Design the last gear of the base drive in a robot arm. It sits on a reducer's hollow input tube and turns it at up to 1,080 rpm, reversing, with peaks of 160 N m.

Take the tube's end face as zero, with up as positive. The tube is 124 mm outside and 76 mm inside, and has six M6 threads, 14 mm deep, on a 108 mm circle. A 70 mm cable sleeve passes up through the middle and turns at a different speed. The driving idler has 41 teeth of module 3 with a 20° pressure angle. Its axis is 148.5 mm away and its teeth lie from −3 to +25 mm. The gear room reaches from −10 to +36 mm, and the gear has to enter through a 188 mm opening. It runs in grease. Yearly need: 400.

With unshifted teeth, 148.5 mm at module 3 makes 99 teeth in the pair, so this gear has 58. Its tip diameter is 180 mm, which passes the 188 mm opening.

The peak tooth force is 160 / 0.087 = 1,840 N, reversing. I use 16MnCr5, turned, hobbed over the idler's full 28 mm width and case-hardened. The flanks stay unground. Each tooth is cut 0.13 mm thin, for running play and growth in the quench.

A recess 124 mm wide and 3 mm deep centres the gear on the tube; that pilot is ground after hardening. Six 6.6 mm holes on the 108 mm circle take the M6 screws, which share the torque at 160 / 0.054 / 6 = 490 N each. The 78 mm bore leaves 4 mm all round the cable sleeve.

CAD program (CadQuery, mm):

```python
"""Centre gear. z = 0 is its lower face, 3 mm below the tube's end face; up is positive."""

import math
import cadquery as cq

LEAD_IN = 0.5  # chamfer on turned edges and on the mouths of seats
CLEAR = {6: 6.6}
J1_BORE = 124
CENTRE_TEETH = (3, 58, 0, 28)  # module, teeth, start, end: the teeth run from start to end along the piece
PRESSURE_ANGLE, TOOTH_PLAY, QUENCH_GROWTH = 20, 0.02, 0.001  # the play in modules, the growth as a share of the diameter


def polar(radius, angle):
    return radius * math.cos(math.radians(angle)), radius * math.sin(math.radians(angle))


def tip_d(module, teeth):
    return module * (teeth + 2)


def tooth_thinning(module, teeth):
    return round(module * (TOOTH_PLAY + QUENCH_GROWTH * teeth * math.tan(math.radians(PRESSURE_ANGLE))) + 0.005, 2)


def gap_angle(module, teeth, radius, thinning):
    """Half the angle of an involute tooth gap at a radius."""
    pressure = math.radians(PRESSURE_ANGLE)
    roll = math.acos(min(1, module * teeth / 2 * math.cos(pressure) / radius))
    return (math.pi / 2 + thinning / module) / teeth - (math.tan(pressure) - pressure) + math.tan(roll) - roll


def tooth_gaps(module, teeth, start, end):
    """The solids between the teeth."""
    pitch = module * teeth / 2
    root, tip = pitch - 1.25 * module, pitch + 1.15 * module
    low = max(pitch * math.cos(math.radians(PRESSURE_ANGLE)), root + 0.3 * module)
    radii = [low + (tip - low) * k / 4 for k in range(5)]
    thinning = tooth_thinning(module, teeth)
    flank = [polar(r, -math.degrees(gap_angle(module, teeth, r, thinning))) for r in radii]
    foot = (root, flank[0][1] + 0.3 * module)
    arc = cq.Edge.makeTangentArc(cq.Vector(*flank[0]), cq.Vector(-1, 0.05), cq.Vector(*foot))
    middle = arc.positionAt(0.5)
    other_flank = [(x, -y) for x, y in reversed(flank)]
    gap = (
        cq.Workplane("XY", origin=(0, 0, start))
        .moveTo(*foot)
        .threePointArc((middle.x, middle.y), flank[0])
        .spline(flank[1:], includeCurrent=True)
        .lineTo(*other_flank[0])
        .spline(other_flank[1:], includeCurrent=True)
        .threePointArc((middle.x, -middle.y), (foot[0], -foot[1]))
        .close()
        .extrude(end - start)
        .val()
    )
    return (
        cq.Workplane("XY")
        .polarArray(0, 180 / teeth, 360, teeth)
        .eachpoint(lambda loc: gap.moved(loc))
    )


CENTRE_SCREWS = (108, 6, 6)  # a ring of screws: circle, count, m
GEAR_RECESS = 3
BORE = 78
HEIGHT = 28

outer, recess, bore = tip_d(*CENTRE_TEETH[:2]) / 2, J1_BORE / 2, BORE / 2

gear = (
    cq.Workplane("XZ")
    .polyline([
        (outer - LEAD_IN, 0),
        (outer, LEAD_IN),
        (outer, HEIGHT - LEAD_IN),
        (outer - LEAD_IN, HEIGHT),
        (bore + LEAD_IN, HEIGHT),
        (bore, HEIGHT - LEAD_IN),
        (bore, GEAR_RECESS + LEAD_IN),
        (bore + LEAD_IN, GEAR_RECESS),
        (recess, GEAR_RECESS),
        (recess, LEAD_IN),
        (recess + LEAD_IN, 0),
    ])
    .close()
    .revolve(360, (0, 0), (0, 1))
)
gear = gear.cut(tooth_gaps(*CENTRE_TEETH))

# screw holes
circle, count, m = CENTRE_SCREWS
gear = (
    gear.copyWorkplane(cq.Workplane("XY", origin=(0, 0, HEIGHT)))
    .polarArray(circle / 2, 180 / count, 360, count)
    .hole(CLEAR[m])
)

result = gear
```
